Two beams tie the legs of a desktop router's gantry together, one above the other. The tool carriage runs on separate rods in front of them.

- Span between the legs' inner faces: 360 mm. The two guide rods cross the same span, so a beam of the wrong length bows them.
- At each end, one M5 screw on the beam's axis comes through the leg and reaches 12 mm past its face.
- The carriage's back passes 12.5 mm in front of the beam's axis.
- A circuit board and a cable saddle are fixed behind the beams with M3 screws, at places chosen during assembly.
- If the carriage jams against a leg, the drive can pull up to 59 N along each beam.
- Yearly need: 20,000.

Length is what matters here. The beam is a 20 x 20 mm aluminium profile in 6063-T6. A saw alone won't hold the length well enough for rods that share the span, so both ends are milled to 360 ±0.1 mm. The square ends also keep the legs upright when the screws are tightened.

The profile's 4.2 mm core hole is tapped M5, 14 mm deep at each end, 2 mm more than the screw reaches. One central screw is enough for 59 N.

A slot in each face takes M3 T-nuts, so the board and saddle go anywhere along the back without drilling. The front face lies 10 mm from the axis, which leaves 2.5 mm to the passing carriage. Black anodising finishes it.

The part in CadQuery (millimetres):

```python
"""Beam."""

import math
import cadquery as cq

WIDTH = 360
GRID = 20  # 20-series T-slot profile, slot 6
SLOT_HALF = [(3.1, 0), (3.1, 1.8), (5.5, 1.8), (5.5, 3.3), (2.7, 6.1)]  # across the slot, below the face
PROFILE_CORNER, PROFILE_BLEND = 1.5, 0.4
CORE_HOLE, END_TAP_DEPTH = 4.2, 14  # tapped M5


def both_sides(half):
    """A slot's outline from its one flank."""
    return [(-a, b) for a, b in half] + half[::-1]


def from_axis(edge):
    center = edge.Center()
    return math.hypot(center.x, center.y)


length = WIDTH

slot = (
    cq.Workplane("XY")
    .polyline([(a, depth - GRID / 2) for a, depth in both_sides(SLOT_HALF)])
    .close()
    .extrude(length / 2, both=True)
)

profile = cq.Workplane("XY").box(GRID, GRID, length)
for k in range(4):
    profile = profile.cut(slot.rotate((0, 0, 0), (0, 0, 1), 90 * k))

# slot edges, then the four outer corners
profile = profile.edges("|Z").filter(lambda e: from_axis(e) < 0.65 * GRID).fillet(PROFILE_BLEND)
profile = profile.edges("|Z").filter(lambda e: from_axis(e) > 0.7 * GRID).fillet(PROFILE_CORNER)

# core hole, tapped from both ends
profile = (
    profile.cut(cq.Workplane("XY").circle(CORE_HOLE / 2).extrude(length / 2, both=True))
    .cut(cq.Workplane("XY", origin=(0, 0, length / 2)).circle(2.5).extrude(-END_TAP_DEPTH))
    .cut(cq.Workplane("XY", origin=(0, 0, -length / 2)).circle(2.5).extrude(END_TAP_DEPTH))
)

result = profile
```
